Each flank of a hovering underwater vehicle carries one thruster that drives it ahead. This part joins the thruster to the upright side plate. Two a year, one for each flank; a single shape for both is wanted.

Datum: the plate's outer face, at the centre of the thruster's pad; x runs aft.

- Plate: M5 threads at x = -84 and 136, 7 mm above and below the centre line, for screws 20 mm long that also pass the plate's 10 mm.
- Thruster: a flat pad, 40 mm along x and 26 mm high, facing the plate. Four M4 threads, 8.5 mm deep, at x = ±12 and 7 mm up and down.
- The thruster's axis lies 30 mm beyond its pad. Its 94 mm duct runs from x = 45 to 105 and must touch nothing.
- Thrust 17 N either way; knocks of 200 N along x.
- Chlorinated water.

The duct sets the offset. Its radius is 47 mm and the axis is 30 mm beyond the pad, so with a 10 mm rail passing behind the duct the pad must stand at least 27 mm off the plate. A 28 mm boss leaves 1 mm.

The rest is 10 mm thick, which suits the 20 mm screws, and 28 mm high. A 200 N knock acts 58 mm from the plate; over screws 220 mm apart, that adds about 53 N of pull at one end.

The thruster's threads face the plate, so its screws go in from the back. Their heads sink into 8 mm counterbores, 10 mm deep, and M4 x 25 screws then reach 7 mm into the thruster. It must be fitted before the rail goes on.

Acetal plate is routed in plan and the cross holes are drilled on the mill. Being the same above and below its centre line, the rail turns over to serve the other flank.

The model, in build123d:

```python
"""Surge rail. In plan, y = 0 on the side plate, and x = 0 lies 152 mm aft of the pad's centre; one rail serves both sides."""

from build123d import *

CLEAR = {3: 3.4, 4: 4.5, 5: 5.5, 6: 6.6, 10: 10.2}
PAD_Z = 70
PAD_SIZE = (26, 40)
PAD_HOLES = [(y, z) for y in (-7, 7) for z in (-12, 12)]
RAIL_BOSS = 28
RAIL_T = 10
RAIL_H = 28
RAIL_SINK = 10
SURGE_X = -222
RAIL_ENDS, RAIL_SCREWS = (-245, -6), [(x, z) for x in (-236, -16) for z in (-7, 7)]
Y = Vector(0, 1, 0)
ON_BASE = (Align.CENTER, Align.CENTER, Align.MIN)


def outline(corners):
    """A sketch through corners (x, y, radius)."""
    with BuildSketch() as sketch:
        Polygon(*[c[:2] for c in corners])
        for x, y, radius in corners:
            if radius:
                fillet(sketch.vertices().sort_by_distance((x, y, 0))[0], radius)
    return sketch.sketch


def drilled(points, along, d, depth):
    with Locations(*[Plane(p, z_dir=along) for p in points]):
        Cylinder(d / 2, depth, align=ON_BASE, mode=Mode.SUBTRACT)


fore, aft = RAIL_ENDS
pad, half = SURGE_X + PAD_Z, PAD_SIZE[1] / 2
plan = outline([(fore, 0, 0), (aft, 0, 0), (aft, RAIL_T, 2), (pad + half + 6, RAIL_T, 6), (pad + half, RAIL_BOSS, 2),
                (pad - half, RAIL_BOSS, 2), (pad - half - 36, RAIL_T, 12), (fore, RAIL_T, 2)])
with BuildPart() as rail:
    extrude(plan, RAIL_H / 2, both=True)
    drilled([(x, 0, z) for x, z in RAIL_SCREWS], Y, CLEAR[5], RAIL_T)
    screws = [(pad + x, 0, z) for z, x in PAD_HOLES]
    drilled(screws, Y, CLEAR[4], RAIL_BOSS)
    drilled(screws, Y, 8, RAIL_SINK)

result = rail.part
```
